- Joins a robot's camera head to its mast, so that the head comes off for service and returns within 0.05 degrees.
- Datum: the pan axis; x forward, y left.
- Below: the mast's round flange, 142 across with an 84 opening. It has four M6 threads at radius 51, at 0, 90, 180 and 270 degrees, and two 6 mm dowels, 10 proud, at the same radius at 45 and 225 degrees.
- Above: the head's flat foot, 146 square, with 9 mm holes at (±58, ±58). A hole and a slot for 6 mm dowels, 9.5 deep, lie at (±66, 25).
- Screw heads hang under the foot out to radius 28.3, and cables pass.
- Water must stay out between seat and foot.
- Load: 15 kg, and 53 N m from a shove.
- 60 a year.

Two bolt patterns must meet in one flat plate. The head's screws lie 82 mm from the axis, outside the mast's flange, so M8 heads can go in from below with about 4 mm to spare. The plate follows the foot's 146 mm square.

It is 12 mm of 6061. The M6 screws into the mast are sunk flush, because the foot stands on the same face, metal to metal.

The mast's dowels enter a reamed hole and a slot. A play of 0.02 mm over 102 mm is 0.011 degrees either way. Two more dowels are pressed in for the foot and stand 8 mm proud, inside its 9.5 mm. The head parts from the seat here, so these two bring back the pan angle. The same play over their 132 mm is 0.009 degrees either way, so at worst 0.017 between two fittings. If the seat comes off too, it is 0.04, still within the 0.05.

A 70 mm opening clears the hanging screw heads and the cables. Round it runs an O-ring groove, 78 mm inside and 1.5 mm deep, which squeezes a 2 mm cord by a quarter. The M6 holes and those for the mast's dowels lie outside the ring, so the seat is bedded on the mast's flange in silicone, and threadlocker seals the M6 threads.

Holes, slot and groove are milled in one set-up, so the two patterns agree. White powder finishes the rim. Both faces, the holes, the slot and the groove are masked: powder is some 0.08 mm thick, and would shut the dowels' 0.02 mm of play and lift the sunk heads.

The model, in CadQuery:

```python
"""Head seat. Between the mast's flange and the head's foot, which stands on it metal to metal. Two dowels bring the head back to the same pan zero. The origin lies on the pan axis, 178 above the plate's underside, where the tilt axis crosses it."""

from math import cos, radians, sin
import cadquery as cq

CLEAR = {2.5: 2.9, 3: 3.4, 4: 4.5, 5: 5.5, 6: 6.6, 8: 9}  # ISO 273 clearance holes
GROOVE_W = 2.7
GROOVE_DEPTH = 1.5
DOWEL = (6, 20)
PRESSED = -0.01
SLIDING = 0.02
DOWEL_FLOAT = 2  # the second dowel of a pair enters a slot that is so much longer than wide
MAST_TOP = 730
SEAT_BOLT_R = 51
TILT_Z = 908
SEAT_Z = MAST_TOP - TILT_Z
SEAT_T = 12
FOOT_SQ = 146
FOOT_BOLT = 58
SEAT_MOUTH_D = 70
FOOT_RING_D = 78
FOOT_DOWEL_AT = (66, 25)

SIDES = (1, -1)
SEAT_DOWELS = [(SEAT_BOLT_R * cos(a), SEAT_BOLT_R * sin(a)) for a in (radians(45), radians(225))]
FOOT_DOWELS = [(e * FOOT_DOWEL_AT[0], FOOT_DOWEL_AT[1]) for e in SIDES]

seat = (
    cq.Workplane("XY", origin=(0, 0, SEAT_Z))
    .rect(FOOT_SQ, FOOT_SQ)
    .extrude(SEAT_T)
    .edges("|Z")
    .fillet(10)
    .faces(">Z")
    .workplane(origin=(0, 0, 0))
    .pushPoints([(0, 0)])
    .hole(SEAT_MOUTH_D)
    .pushPoints([(0, 0)])
    .circle(FOOT_RING_D / 2 + GROOVE_W)
    .circle(FOOT_RING_D / 2)
    .cutBlind(-GROOVE_DEPTH)
)

# A round hole and a slot that points at it: they locate and clock a piece, whatever the error in the dowels' pitch.
seat = (
    seat.pushPoints(SEAT_DOWELS[:1])
    .hole(DOWEL[0] + SLIDING)
    .pushPoints(SEAT_DOWELS[1:])
    .slot2D(DOWEL[0] + SLIDING + DOWEL_FLOAT, DOWEL[0] + SLIDING, 45)
    .cutBlind(-SEAT_T)
)

seat = (
    seat.pushPoints(FOOT_DOWELS)
    .hole(DOWEL[0] + PRESSED)
    .polarArray(SEAT_BOLT_R, 0, 360, 4)
    .cskHole(CLEAR[6], 2.24 * 6, 90)
    .rarray(2 * FOOT_BOLT, 2 * FOOT_BOLT, 2, 2)
    .hole(CLEAR[8])
)

result = seat
```
